A protection relay passes from the front through a 103 mm square cut-out in a cubicle door. This part is its body. Depths run forward from the relay's rear face, heights and half-widths from its centre, in mm.
- Join a rear cover, ending at depth 11.6, to a bezel starting at 105.
- Bezel barbs: two each side, 12.1 wide, heights +16.8 and -20.2, depth 97.35, half-width 49.2.
- Cover barbs: one each side, 19 wide, height 0, depth 15.85, half-width 49.3.
- Two cards, 95.6 x 1.6, slide in from the rear at heights ±30. Seen from the front, each card's left edge steps in to 46.2 beyond depth 57. With terminals outward, each must fit only its bay.
- Each side, a 7 x 0.8 clip pawl pushes rearward with 40 N at height -3, depth 85.2.
- 55 °C air. The other parts weigh 610 g of the 800 g allowed.
- 20,000 a year.

The body may weigh 190 g. In 1 mm steel it would weigh 4 x 101 x 93.4 x 0.00785 = 296 g, so I mould it in PC-ABS V0, 101 mm square with 2 mm walls.

Both ends are open. Two cores meet at depth 58 mm, so 0.5° of draft thickens the wall by 0.4 mm; one full-length core would add 0.8 mm. Four slides keep the outside parallel and form the barb windows, with 0.25 mm of play in depth.

Pairs of ribs guide the cards in slots 1.9 mm wide at the middle, opening toward both ends. In each bay another rib fills the space beside the card's step. The other card would arrive turned over, with its full edge there, and stop.

Each pawl bears on the end of a seat 1 mm deep: 40 / (7 x 0.8) = 7 N/mm². At least 1.1 mm of wall remains beneath. A low guard, cored out to keep the wall even, runs under the rear edge.

The part in FreeCAD (millimetres):

```python
"""Case."""

import math

import FreeCAD as App
import Part
from FreeCAD import Vector

WALL, DRAFT = 2, 0.5
BODY, BODY_R, INSIDE_R = 101, 2.3, 0.8
INSIDE = BODY - 2 * WALL
SEAM = 11.6
PANEL = 105
PLAY = 0.15
REAR_SLOT_W, REAR_SLOT_Z = 20, (15.6, 18.6)
FRONT_SLOT_W, FRONT_SLOT_Y, FRONT_SLOT_Z = 13, (16.8, -20.2), (93.1, 97.6)
SEAT, SEAT_Y, SEAT_Z = (9.7, 8.2), -3, (74.3, 89.3)  # seats of the panel clips
SEAT_DEEP = 1
GUARD_W, GUARD_H, GUARD_Z, GUARD_LIP = 76.2, 1.2, (11.2, 22.2), 51.1
CORES_MEET = 58
GUIDE_W, GUIDE_T, GUIDE_X, GUIDE_Z, GUIDE_NOSE = 4, 1.8, 45.4, (22, 88), 3
CODING_X = 46.5  # a rib in one slot of each bay stops the wrong card
BEZEL = 116.5
PCB = 1.6
CARD_Y = 29.2


def rect(w, h, z, at=(0, 0), r=0):
    x, y = w / 2 - r, h / 2 - r
    corners = [Vector(at[0] + i * x, at[1] + j * y, z) for i, j in ((1, 1), (-1, 1), (-1, -1), (1, -1))]
    if not r:
        return Part.makePolygon(corners + corners[:1])
    arcs = [Part.makeCircle(r, c, Vector(0, 0, 1), 90 * i, 90 * i + 90) for i, c in enumerate(corners)]
    edges = []
    for i, arc in enumerate(arcs):
        edges += [Part.makeLine(arcs[i - 1].Vertexes[-1].Point, arc.Vertexes[0].Point), arc]
    return Part.Wire(edges)


def block(w, h, z, length, at=(0, 0), r=0, taper=0):
    if not taper:
        return Part.Face(rect(w, h, z, at, r)).extrude(Vector(0, 0, length))
    inset = abs(length) * math.tan(math.radians(taper))
    end = rect(w - 2 * inset, h - 2 * inset, z + length, at, r - inset if r else 0)
    return Part.makeLoft([rect(w, h, z, at, r), end], True, True)


def case_hollow(end):
    """The inside of the case from one end to where its two cores meet."""
    hollow = [block(INSIDE, INSIDE, end, CORES_MEET - end, r=INSIDE_R, taper=DRAFT)]
    if end == SEAM:  # the guard is cored out, and the cover's barbs have a lead-in
        hollow.append(block(GUARD_W - 2 * WALL, 2 * GUARD_H, SEAM, GUARD_Z[1] - SEAM - WALL, (0, -INSIDE / 2), taper=1))
        hollow.append(Part.makeLoft([rect(INSIDE + 1.8, REAR_SLOT_W, SEAM),
                                     rect(INSIDE - 0.2, REAR_SLOT_W - 0.1, SEAM + WALL)], True, True))
    return hollow


def card_guide(at):
    low, high = [2 * abs(end - CORES_MEET) * math.tan(math.radians(DRAFT)) for end in GUIDE_Z]
    nose = low + 2 * GUIDE_NOSE * math.tan(math.radians(6))  # lead-in
    return Part.makeLoft([
        rect(GUIDE_W - nose, GUIDE_T - nose, GUIDE_Z[0] - GUIDE_NOSE, at),
        rect(GUIDE_W - low, GUIDE_T - low, GUIDE_Z[0], at),
        rect(GUIDE_W, GUIDE_T, CORES_MEET, at),
        rect(GUIDE_W - high, GUIDE_T - high, GUIDE_Z[1], at),
    ], True, True)


case = block(GUARD_W, 2 * GUARD_H, GUARD_Z[0], GUARD_Z[1] - GUARD_Z[0], (0, -BODY / 2))
case = case.makeFillet(0.7, [e for e in case.Edges if e.CenterOfMass.y < -BODY / 2 - GUARD_H + 0.01])
case = case.cut(block(BODY, 2 * GUARD_LIP, 0, SEAM))  # leaves a lip 0.4 past the seam, under the lower card's terminals
case = case.fuse(block(BODY, BODY, SEAM, PANEL - SEAM, r=BODY_R)).removeSplitter()
for hollow in case_hollow(SEAM) + case_hollow(PANEL):
    case = case.cut(hollow)

bays = [j * (CARD_Y + PCB / 2) for j in (-1, 1)]
guides = [(i * (GUIDE_X + GUIDE_W / 2), y + k * (PCB / 2 + PLAY + GUIDE_T / 2)) for i in (-1, 1) for y in bays for k in (-1, 1)]
ribs = [card_guide(at) for at in guides]
ribs += [block(3, PCB + GUIDE_T, CORES_MEET, GUIDE_Z[1] - CORES_MEET, (-CODING_X - 1.5, y), taper=DRAFT) for y in bays]
for rib in ribs:
    case = case.fuse(rib)
case = case.removeSplitter()

case = case.cut(block(BEZEL, REAR_SLOT_W, REAR_SLOT_Z[0], REAR_SLOT_Z[1] - REAR_SLOT_Z[0]))
for y in FRONT_SLOT_Y:
    case = case.cut(block(BEZEL, FRONT_SLOT_W, FRONT_SLOT_Z[0], FRONT_SLOT_Z[1] - FRONT_SLOT_Z[0], (0, y)))
for x in (BODY / 2, -BODY / 2):
    for z in SEAT_Z:
        case = case.cut(block(2 * SEAT_DEEP, SEAT[0], z - SEAT[1] / 2, SEAT[1], (x, SEAT_Y)))

result = case.removeSplitter()
Part.show(result)
```
